- Joins a wheel carrier to the outer end of its suspension arm, and lets it swing; 4 a year.
- Datum: middle of the joint, along its axis.
- Carrier boss: from -7.5 to 7.5, reamed 3.03.
- Arm's fork: ears from 7.7 to 12 on each side, reamed 3.03. Both parts are nylon.
- Swing: about 8 degrees each way, with track dust.
- Worst load: a 100 N knock on the wheel, along the joint's axis, which also tilts the boss in the fork with 2.6 Nm.
- It must come out at the trackside from either end, without harm to the nylon.

The knock's 100 N goes straight from boss to fork ear. The pin itself has to take the tilting: the ears answer with 2,600 / 19.7 = 132 N each, which bends a 3 mm pin by about 170 MPa. Steel 42CrMo4 carries that as sold.

It is cut from ground rod, so the running surface needs no work, and has 0.03 of play in the reamed holes. A press fit would wear the nylon each time the pin is drawn.

Nothing pushes the pin out but shaking, so an E-clip at each end is enough. The grooves are 2.3 in diameter and start at 12.2, which leaves 0.2 beside each ear. Beyond the grooves 1.15 mm remains, chamfer included, and makes the pin 28 long. Both ends are alike, with 0.3 chamfers to find the holes.

The model, in OpenSCAD:

```openscad
// Hinge pin.

$fn = 96;

LEAD_IN = 0.3;
PIN_D = 3;
OUTER_PIN_L = 28;
PIN_CLIP = [2.3, 6, 0.6];
CLIP_PLAY = 0.05;
FORK_OUT = 12;

module groove(d, z0, z1) {
    rotate_extrude()
        translate([d / 2, z0])
            square([1.5 * d, z1 - z0]);
}

PIN_GROOVE = FORK_OUT + 0.2;
PIN_GROOVE_END = PIN_GROOVE + PIN_CLIP[2] + CLIP_PLAY;
HINGE_PIN = [[PIN_D / 2, OUTER_PIN_L / 2 - LEAD_IN], [PIN_D / 2 - LEAD_IN, OUTER_PIN_L / 2]];

// About its middle; an E-clip holds it at each end.
module hinge_pin() {
    difference() {
        rotate_extrude()
            polygon(concat(
                [[0, -OUTER_PIN_L / 2]],
                [for (i = [1, 0]) [HINGE_PIN[i][0], -HINGE_PIN[i][1]]],
                HINGE_PIN,
                [[0, OUTER_PIN_L / 2]]
            ));
        for (side = [0, 1])
            mirror([0, 0, side])
                groove(PIN_CLIP[0], PIN_GROOVE, PIN_GROOVE_END);
    }
}

hinge_pin();
```
